Seal between a plastic cap and the back of a painted cabinet door, to IP65.

- It lies in a groove of the cap's flange, 2.7 mm wide and 1 mm deep, and is bonded there.
- The groove's outer wall is a circle of 55.4 mm cut by two flats 48.9 mm apart, with corners of 3.7 mm radius.
- A rigid lip inside the groove seats on the door and leaves 2.0 mm from the groove's floor to the door.
- Two small screws press the cap on, so the seal must yield easily.
- The cap comes off for service and must seal again afterwards.
- 50,000 a year, one per cap.

Resealing after service calls for a rubber that recovers, so the seal is solid EPDM. It stands 2.5 mm high in a 2.0 mm space and is squeezed by a fifth; the cap's lip prevents more.

Rubber does not shrink in volume, so it needs room sideways. At 1.8 mm wide it swells to about 1.8 x 2.5 / 2.0 = 2.25 mm, which the 2.7 mm groove takes. The crown is rounded by 0.8 mm on both edges. It meets the door on a narrow line first, which keeps the screws' load low.

The ring follows the groove's outer wall with 0.1 mm of play. It is compression moulded as a closed loop, without a joint. The mould parts at the flat foot, so any flash lies in the bonded groove and not on the sealing crown.

The part in CadQuery (millimetres):

```python
"""Cap seal. Drawn free: the door squeezes it by a fifth."""

import cadquery as cq

CAP_R = 26
CAP_AF = 45.5
BRIM_W = 2.4
SEAL_W = 1.8
SEAL_H = 2.5
SEAL_IN = 0.8


def cap_outline(grow=0):
    flats = cq.Workplane("XY").rect(CAP_AF + 2 * grow, 4 * CAP_R).extrude(SEAL_H)
    return cq.Workplane("XY").circle(CAP_R + grow).extrude(SEAL_H).intersect(flats)


def seal_outline(grow=0):
    outline = cap_outline(BRIM_W - SEAL_IN + grow)
    return outline.edges("|Z").fillet(2 * SEAL_W + grow)


seal = (
    seal_outline()
    .cut(seal_outline(-SEAL_W))
    .faces(">Z")
    .edges()
    .fillet(0.45 * SEAL_W)
)

result = seal
```
